We need a bar to carry the foot of a hydraulic ram between two upright rails on a boat's transom. The rails' inner faces are 393 mm apart. Take the ram's axis, midway between them, and the underside of its housing as datum.

- The housing stands on the bar and pushes down with up to 9.5 kN at the axis.
- A tab on the housing hangs down in front, with its back face 12.7 mm ahead of the axis. One M12 bolt with a plain 12 mm shank clamps it to the bar, 77 mm left of the axis and 25.4 mm below the datum.
- Each rail has a 13 mm hole for one M12 bolt, on the ram's axis plane and 25.4 mm below the datum.
- There is 90 mm free below the datum.

It lives in salt spray. Yearly need: 1,500.

The load sits mid-span, so this is a beam: 9,500 × 393 / 4 = 933 N·m if the ends are taken as free to turn. Flat 6061-T6 bar of 25.4 × 50.8 mm, set on edge, is a stock size. It also puts both bolt heights at mid-depth, and the ram's axis on its centreline, so the bar isn't twisted.

The middle has a 13 mm cross hole that no neighbour uses. Even through that section the stress is about 87 MPa, against a yield near 275.

The bar is sawn, milled to 393 mm and drilled in a jig. Each end is tapped M12 with 27 mm of thread, over twice the diameter, because aluminium threads are weaker than the bolt. The tab's hole is 12.2 mm, close on the bolt's plain shank.

The model, in CadQuery:

```python
"""Lower crossbar. The origin is the bar's centre, on the ram's axis and 25.4 mm below the underside of the housing; z points up."""

import cadquery as cq

RAIL_X = 211.5
WEB_T = 15
WEB_X = RAIL_X - WEB_T
PIN_D = 12.2
BAR_H = 50.8
BAR_HOLE = 13
BAR_T = 25.4
BAR_TAP = 27
MOTOR_X = -77


def tapped(d, pitch, depth):
    """A blind tapped hole, drilled two pitches deeper than its thread."""
    drill = d - pitch
    bottom = depth + 2 * pitch
    return (
        cq.Workplane("XY", origin=(WEB_X, 0, 0))
        .polyline([
            (0, 0),
            (0, d / 2),
            (-depth, d / 2),
            (-depth, drill / 2),
            (-bottom, drill / 2),
            (-bottom - 0.3 * drill, 0),
        ])
        .close()
        .revolve(360, (0, 0, 0), (1, 0, 0))
    )


bar = (
    cq.Workplane("XY")
    .box(2 * WEB_X, BAR_T, BAR_H)
    .faces("<Y")
    .workplane(origin=(0, 0, 0))
    .hole(BAR_HOLE)
    .moveTo(MOTOR_X, 0)
    .hole(PIN_D)
)

end_hole = tapped(12, 1.75, BAR_TAP)
result = bar.cut(end_hole).cut(end_hole.mirror("YZ"))
```
